- A cable bundle passes down through a hollow gear shaft that turns at up to 4,400 rpm. This part keeps the two apart.
- Datum: underside of the web that carries the gear, z = 0, upward.
- Web: Ø38 pilot bore, 3.7 mm deep; three M3 threads on Ø55.
- Shaft: bore Ø29, from z = 4 to z = 89.
- Above it a fixed rubber grommet begins at z = 92. The part turns with the web and must not touch it.
- Below the web, screw heads stand in a ring that leaves Ø70 free.
- Bundle: Ø15.2. While it is threaded, plugs need a way of 21 mm. Under the web it bends off sideways into a coil, and it twists and slides as the joint turns.
- 150 a year. Greased surroundings.

Everything happens between a 21 mm plug way and a 29 mm spinning bore. A tube of Ø27 outside and Ø24 inside leaves 1 mm of air all round to the shaft and a way 3 mm wider than the plugs need, with a 1.5 mm wall.

It is held at one end only, so it must stand straight. A Ø37.94 spigot centres it in the web, and a Ø64 flange, 3 mm thick, takes three M3 screws. The spigot is 2.5 mm high and stays 1.5 mm under the shaft's end. The tube's top lies at z = 90.5, which is 1.5 mm above the shaft and as much below the grommet, so the bundle never meets the fast shaft's edge.

The lower mouth is rounded, because the bundle bends there. A flare of 1.5 mm a side over 4 mm is not enough: it leans only 21° and ends in a sharp corner at Ø27, on which the bundle can chafe as it twists and slides. A 4 mm radius leaves no edge: it runs from the bore at z = 1 out to Ø32 on the flange's lower face. Turning from one 6061-T6 bar keeps tube, spigot and flange true to each other. A PTFE coating lets the bundle slide.

The model, in CadQuery:

```python
"""Shoulder sleeve."""

import cadquery as cq

CLEAR = {3: 3.4, 4: 4.5, 5: 5.5}

# the hollow strain wave gear
HEIGHT = 34
SEAL = 42                                       # outside of the lip seal
OD, BORE, FLANGE, SCREW_CIRCLE = 27, 24, 64, 55  # sleeve: outside, bore, flange, screw circle

WEB = 17
SEAL_LEDGE = 2
INPUT_TOP = 38

SLEEVE_FLANGE, SLEEVE_MOUTH_R = 3, 4            # the lower mouth is rounded, where the harness bends off
LEAD = 0.3

# The PTFE-coated tube that keeps the harness off the fast input shaft; z = 0 is the web's underside.
top = WEB + HEIGHT + INPUT_TOP + 1.5
flange_r, od_r, bore_r = FLANGE / 2, OD / 2, BORE / 2
seat_r = (SEAL - 2 * SEAL_LEDGE - 0.06) / 2

profile = [
    (bore_r, -SLEEVE_FLANGE),
    (flange_r - LEAD, -SLEEVE_FLANGE),
    (flange_r, -SLEEVE_FLANGE + LEAD),
    (flange_r, -LEAD),
    (flange_r - LEAD, 0),
    (seat_r, 0),
    (seat_r, 2.5 - LEAD),
    (seat_r - LEAD, 2.5),
    (od_r, 2.5),
    (od_r, top - LEAD),
    (od_r - LEAD, top),
    (bore_r + LEAD, top),
    (bore_r, top - LEAD),
]

sleeve = (
    cq.Workplane("XZ")
    .polyline(profile)
    .close()
    .revolve(360, (0, 0, 0), (0, 1, 0))
    .faces("<Z")
    .edges(cq.selectors.RadiusNthSelector(0))   # the bore's lower edge
    .fillet(SLEEVE_MOUTH_R)
)

# flange screws
screws = (
    cq.Workplane("XY", origin=(0, 0, -SLEEVE_FLANGE))
    .polarArray(SCREW_CIRCLE / 2, 60, 360, 3)
    .circle(CLEAR[3] / 2)
    .extrude(SLEEVE_FLANGE)
)

result = sleeve.cut(screws)
```
